- Left end of a 690 V, three-pole knife switch. It encloses half a pole, and carries and stops the rotor.
- Millimetres from the rotor axis: x rearward, y up, z rightward from the steel bracket's face. Bracket: 2 thick, 81 high, front edge at x −17.
- Rotor: diameter 32.7 from z 0.2. Two end notches, 98° wide, inner radius 13.3, 13.7 long, point fore and aft when open. Closing lifts the front tips by 68° and ends with about 1.3 J.
- Copper terminals above and below, z 31.5 to 34.5.
- Earthed M4 rods at (−5, 36) and (5, −36) clamp the stack through 9.1 holes in the copper. The next housing has matching sockets, 11.5 deep.
- Chute cheek at z 20, holes 4.3 at (−6, 23.6) and (10, 23.6).
- Creepage to the rods: 12.5. The tips of the open blade pair, 9.3 wide, must show in front. The contacts, 16 wide with their springs, are fitted from behind.
- 30,000 a year.

The hard points are a rotor that lands with about 1.3 J and earthed rods that run through live copper. SMC insulates and does not soften beside warm terminals. It is pressed along the rotor axis. The front window and rear hatch are cut into the seam edge, so the tool needs no slides.

- **Stops:** two keys, each 30° wide, stand in the 33 mm bearing. In 98° notches they leave 68° of travel, and they take the blow over 13.3 mm of length.
- **Rods:** 8.8 mm spigots sleeve them and run 11 mm past the copper. With 1.7 mm across the end, creepage is 12.7 mm.
- **Terminals:** the pockets are 2.8 mm deep, so 3 mm copper stands 0.2 mm proud and the rods grip it.
- **Window:** 11 mm wide together with the next housing's share, it shows the tips of the 9.3 mm blade pair across their full width.
- **Outer end:** a 3 mm rim surrounds the bracket on three sides. Above and below the bearing the end is cored down to a 3 mm cross wall.

CAD program (CadQuery, mm):

```python
"""Left housing. Z starts in the middle of the cross wall, 13.5 to the right of the bracket's face."""

from math import cos, radians, sin, tan
import cadquery as cq

AXIS_Z = 81.5
PITCH = 39
ROTOR_TURN = 68
DRAFT = 0.5
WIDTH, DEPTH, HEIGHT, CORNER, WALL = 150, 40, 88, 4, 3
END_L = WIDTH / 2 - 1.5 * PITCH
CHAMBER_H, FLOOR_R = 58, 1
SLEEVE_R, SLEEVE_L, SLEEVE_TIE = 18.5, 9, 24
CORINGS = ((7.5, 35.5), (-7.5, -35.5))
RECESS_BACK, RECESS_SILL, LEDGE_FOOT = -15, 10, 16
BARRIER_BACK, BARRIER_FOOT, BARRIER_TOP = 36, -38, 20  # the cross wall runs on behind, between the lower arc and the bracket
WINDOW_W, WINDOW_SILL = 11, -25
HATCH_W = 17  # rear opening through which the contacts are fitted
RODS = ((-5, 36), (5, -36))
ROD_HOLE = 4.5
SPIGOT_D, SPIGOT_L = 8.8, 11  # sleeves each rod through the terminal and laps the seam
SEAM_GAP = 0.2  # the seams stay open, so that each rod clamps its row of terminals
RIM = 3
BRACKET_H = 81
BRACKET_FRONT = -17
NOSE_R = 2
BAR_W = 25
BAR_T = 3
SHOULDER, KNIFE_EDGE, KNIFE_BACK = 48, 19.5, 16
NECK_FRONT = -10
NECK = 42.5
KNIFE_TOP = 40
EYE_R = 7.6
KNIFE_NOSE, HORN_FRONT, HORN_FOOT, HORN_TOP = (-7.7, 18.3), -12, 24.4, 27.5  # the terminal's horn leads the arc into the chute
BEARING_D = 33
STOP_R, STOP_ANGLE = 13.5, 30  # two keys in the left bearing stop the rotor
CHUTE_W = 24
CHUTE_T = 1
CHUTE_BACK = -14.3
CHUTE_FOOT = 14
CHUTE_PEG = 4
CHUTE_PEGS = ((-6, 23.6), (10, 23.6))
TAB_HEAD = 0.4


def span(x0, y0, x1, y1):
    """The corners of a rectangle."""
    return (x0, y0), (x1, y0), (x1, y1), (x0, y1)


def profile(corners):
    """A face through corners (x, y) or (x, y, radius), counter-clockwise."""
    points = [c[:2] for c in corners]
    face = cq.Sketch().polygon(points + points[:1])
    for x, y, radius in (c for c in corners if len(c) == 3):
        face = face.reset().vertices(cq.selectors.NearestToPointSelector((x, y, 0))).fillet(radius)
    return face.reset()


def rounded(width, height, radius):
    """A rectangle with rounded corners."""
    return cq.Sketch().rect(width, height).vertices().fillet(radius).reset()


def sectors(inner, outer, width, middle, length):
    """Two opposite sectors of a ring."""
    c, s = cos(radians(width / 2)), sin(radians(width / 2))
    sector = (
        cq.Workplane("XY")
        .moveTo(inner * c, -inner * s)
        .lineTo(outer * c, -outer * s)
        .threePointArc((outer, 0), (outer * c, outer * s))
        .lineTo(inner * c, inner * s)
        .threePointArc((inner, 0), (inner * c, -inner * s))
        .close()
        .extrude(length, taper=DRAFT)
        .rotate((0, 0, 0), (0, 0, 1), middle)
    )
    return sector.union(sector.rotate((0, 0, 0), (0, 0, 1), 180))


def steel(sketch, mouth, floor, radius=0):
    """The room that a drafted mould core leaves, from its mouth down to its floor."""
    core = cq.Workplane("XY").placeSketch(sketch).extrude(mouth - floor, taper=DRAFT)
    if radius:
        core = core.faces(">Z").edges().fillet(radius)
    return core.mirror("XY", (0, 0, mouth / 2))


def bores(length):
    """The rods' holes and the rotor's bearing, narrowest at the cross wall."""
    flare = length * tan(radians(DRAFT))
    hole = cq.Solid.makeCone(ROD_HOLE / 2, ROD_HOLE / 2 + flare, length)
    bearing = cq.Solid.makeCone(BEARING_D / 2, BEARING_D / 2 + 2 * flare, length)
    return (
        cq.Workplane("XY")
        .pushPoints(RODS)
        .eachpoint(lambda loc: hole.moved(loc), True, True)
        .union(cq.Workplane(obj=bearing))
    )


def terminal_outline():
    front, z = RODS[0][0] - EYE_R, RODS[0][1]
    flat = EYE_R * tan(radians(22.5))
    root = flat + NECK_FRONT - front
    return [(*KNIFE_NOSE, 1.5), (-2, KNIFE_EDGE, 5), (KNIFE_BACK, KNIFE_EDGE, 5), (KNIFE_BACK, KNIFE_TOP, 2), (BAR_W / 2, NECK, 2),
            (BAR_W / 2, AXIS_Z, 1.5), (-BAR_W / 2, AXIS_Z, 1.5), (-BAR_W / 2, SHOULDER), (NECK_FRONT, SHOULDER),
            (NECK_FRONT, z + root, 1.5), (front, z + flat, 5), (front, z - flat, 5), (NECK_FRONT, z - root, 1.5),  # eye round the rod
            (NECK_FRONT, HORN_TOP + 1, 1.5), (HORN_FRONT, HORN_TOP, 1.5), (HORN_FRONT, HORN_FOOT, 2)]


def shell(length):
    """The outside of a housing, from the middle of its cross wall."""
    barrier = profile([(0, BARRIER_FOOT), (BARRIER_BACK, BARRIER_FOOT, CORNER), (BARRIER_BACK, BARRIER_TOP, CORNER), (0, BARRIER_TOP)])
    return (
        cq.Workplane("XY")
        .placeSketch(rounded(DEPTH, HEIGHT, CORNER))
        .extrude(length, taper=DRAFT)
        .union(cq.Workplane("XY").placeSketch(barrier).extrude(WALL / 2))
    )


def bearing_sleeve(floor):
    """The sleeve and its ties to the side walls, rounded into the cross wall."""
    root = cq.selectors.BoxSelector((-19, -19, floor - 0.1), (19, 19, floor + 0.1))
    sleeve, ties = (
        cq.Workplane("XY")
        .box(DEPTH - 0.5, CHAMBER_H, floor, centered=(True, True, False))
        .union(cq.Workplane("XY", origin=(0, 0, floor)).placeSketch(outline).extrude(SLEEVE_L, taper=DRAFT))
        .edges(root)
        .fillet(FLOOR_R)
        for outline in (cq.Sketch().circle(SLEEVE_R), cq.Sketch().rect(DEPTH - 4, SLEEVE_TIE))
    )
    return sleeve.union(ties)


def half_pole(seam):
    """Half a contact chamber, from the middle of the cross wall to the seam."""
    floor, seat = WALL / 2, (PITCH - CHUTE_W) / 2 - CHUTE_T - 0.2
    ledge, roof, wall = seat - TAB_HEAD - 0.1, CHAMBER_H / 2, CHUTE_BACK + 0.3
    rooms = (
        cq.Sketch()
        .rect(DEPTH - 2 * WALL, CHAMBER_H)
        .push(CORINGS)
        .rect(10, 7)
        .reset()
        .vertices()
        .fillet(2)
        .reset()
    )
    half = shell(seam).cut(steel(rooms, seam, floor, radius=FLOOR_R)).union(bearing_sleeve(floor))

    # ledge beside the chute
    half = half.union(
        cq.Workplane("XY", origin=(0, 0, floor))
        .placeSketch(profile(span(1 - DEPTH / 2, LEDGE_FOOT, RECESS_BACK + WALL, CHAMBER_H / 2 + 1)))
        .extrude(ledge - floor, taper=DRAFT)
    )
    boss = cq.Solid.makeCone(3.5, 3.3, seat)
    half = half.union(cq.Workplane("XY").pushPoints(CHUTE_PEGS).eachpoint(lambda loc: boss.moved(loc), True, True))
    half = half.union(cq.Workplane("XY").pushPoints(CHUTE_PEGS).circle(CHUTE_PEG / 2).extrude(seat + 2.5))

    recess = profile(span(-DEPTH, RECESS_SILL, RECESS_BACK, HEIGHT))
    half = half.cut(steel(recess, seam, floor))
    half = half.cut(steel(recess, seam, ledge).rotate((0, 0, 0), (0, 0, 1), 180))  # vent for the lower break
    half = half.cut(
        steel(profile([(-DEPTH, roof - CORNER), (wall + 2.5, roof - CORNER), (wall + 2.5, roof - 0.5), (wall, roof + 4), (wall, HEIGHT), (-DEPTH, HEIGHT)]),
              seam, ledge)
    )
    for way, width in ((1, WINDOW_W), (-1, HATCH_W)):
        side = (PITCH - width) / 2
        half = half.cut(
            cq.Workplane(cq.Plane((-way * DEPTH / 2, 0, 0), (0, way, 0), (way, 0, 0)))
            .placeSketch(profile([(WINDOW_SILL, side, 1.5), (CHUTE_FOOT, side), (CHUTE_FOOT, seam), (WINDOW_SILL - 0.2, seam)]))
            .extrude(WALL + 1)
        )
    return half


def spigot_half():
    """The left half of a pole, with the pockets that hold its terminals."""
    floor = (PITCH - BAR_T) / 2
    seam = floor + BAR_T - SEAM_GAP
    pocket = (
        cq.Workplane("XY")
        .add(profile(terminal_outline()).wires().val())
        .toPending()
        .offset2D(0.1, "intersection")
        .extrude(BAR_T)
        .translate((0, 0, floor))
    )
    spigots = (
        cq.Workplane("XY", origin=(0, 0, floor))
        .pushPoints(RODS)
        .circle(SPIGOT_D / 2)
        .extrude(BAR_T + SPIGOT_L, taper=DRAFT)
    )
    return (
        half_pole(seam)
        .cut(pocket)
        .cut(pocket.rotate((0, 0, 0), (0, 0, 1), 180))
        .union(spigots)
        .cut(bores(seam + SPIGOT_L + 1))
    )


def end_half():
    """The outer side of an end housing, with a rim round the bracket."""
    bracket = (
        cq.Workplane("XY", origin=(BRACKET_FRONT - 0.2 + DEPTH, 0, END_L - RIM))
        .placeSketch(rounded(2 * DEPTH, BRACKET_H + 0.4, NOSE_R))
        .extrude(RIM)
    )
    return shell(END_L).cut(bracket).cut(bores(END_L))


coring = (
    cq.Sketch()
    .rect(DEPTH - 9, HEIGHT - 12)
    .rect(DEPTH, BEARING_D, mode="s")
    .circle(SLEEVE_R, mode="s")
    .push(RODS)
    .circle(5.5, mode="s")
    .reset()
    .clean()
    .vertices(">Y or <Y")
    .fillet(1.5)
    .reset()
)
housing = (
    end_half()
    .cut(steel(coring, END_L - RIM, WALL / 2))
    .union(sectors(STOP_R, SLEEVE_R - 1, STOP_ANGLE, -ROTOR_TURN / 2, END_L - RIM))
    .mirror("XY")
    .union(spigot_half())
)

result = housing
```
